One part, used four times in each microscope (16,000 a year), joins each objective to the turret. Datum: the shoulder that meets the turret; depths run downward.

- Turret: objective thread 20.32 x 0.706 mm, at most 5 mm long above the shoulder, with a spot face 23.4 mm across.
- Outer sleeve: 23 mm outside, starts 1.5 mm down. It has a 19 x 0.5 mm thread to 7.5 mm, then a bore of 18.4 mm to at least 20.5 mm.
- Rear lens, in two of the four: 10 mm across, lower rim at 8.95 mm, put in from above. It needs 8 mm of clear view.
- Lens cell, in three: 14.96 mm outside. In two its top rests at 22 mm and must stop after rising 2 mm; in one it is held at 20 mm.
- Cell spring: 12.4 mm outside, upper end at 10 mm; 2 N at rest, 2.3 N with the cell fully risen.
- Students screw it in and out by hand.

Two threads, a shoulder and a lens seat all have to share one axis, which calls for turning. Brass cuts clean fine threads, and they run well when screwed by hand. One shape for all four objectives makes a single run of 16,000.

A 23 mm flange, 1.5 mm thick, gives the shoulder and matches the sleeve's outside. The upper thread is 3.3 mm long, within the 5 mm allowed. A relief on each side of the flange lets both threads run out, so the faces meet squarely.

Both threads are right-handed, and students grip the sleeve, since the flange offers only 1.5 mm to hold. Unscrewing can therefore open the lower thread instead of the upper one and let the cell and spring drop out. Nothing in the part's shape prevents this, so the 19 mm thread is secured with thread locker when the sleeve is fitted. The threads share 3.8 mm of length; at only 1 N/mm2 the locker holds π x 19 x 3.8 x 9.5 = 2,150 N mm, or about 2.2 N m, on top of the tightening. Fingers on a 23 mm sleeve give about 1 N m, so the upper thread opens first. A low-strength grade lets a repairer open the joint with a strap wrench, without heat that would harm the lenses. A little goes on this part's thread, not into the sleeve, so that any surplus is pushed up into the relief and not down onto the cell.

Inside, a ledge with an 8.5 mm opening serves twice: the lens sits on top at 8.95 mm, and the spring bears below at 10 mm. The lens bore is 10.05 mm.

Below the ledge a 17 mm tube, bored to 13 mm, surrounds the spring. It ends at 20 mm. The cell is too wide to enter, so the tube's end is the stop.

The model, in FreeCAD:

```python
"""Objective mount."""

import FreeCAD as App
import Part
from FreeCAD import Vector

RMS_D = 20.32
MOUNT_SEAT, SPRING_SEAT = -8.95, -10


def turn(*profile):
    """Revolves a section of (diameter, z) corners about z."""
    points = [Vector(d / 2, 0, z) for d, z in profile]
    face = Part.Face(Part.makePolygon(points + points[:1]))
    return face.revolve(Vector(0, 0, 0), Vector(0, 0, 1), 360)


# RMS objective; thread locker secures the sleeve on the 19 mm thread
mount = turn((10.05, 4.5), (RMS_D, 4.5), (RMS_D, 1.2), (19.2, 1.2), (19.2, 0), (23, 0), (23, -1.5), (18.2, -1.5), (18.2, -2.7), (19, -2.7), (19, -6.5),
             (17, -6.5), (17, -20), (13, -20), (13, SPRING_SEAT), (8.5, SPRING_SEAT), (8.5, MOUNT_SEAT), (10.05, MOUNT_SEAT))

result = mount
Part.show(result)
```
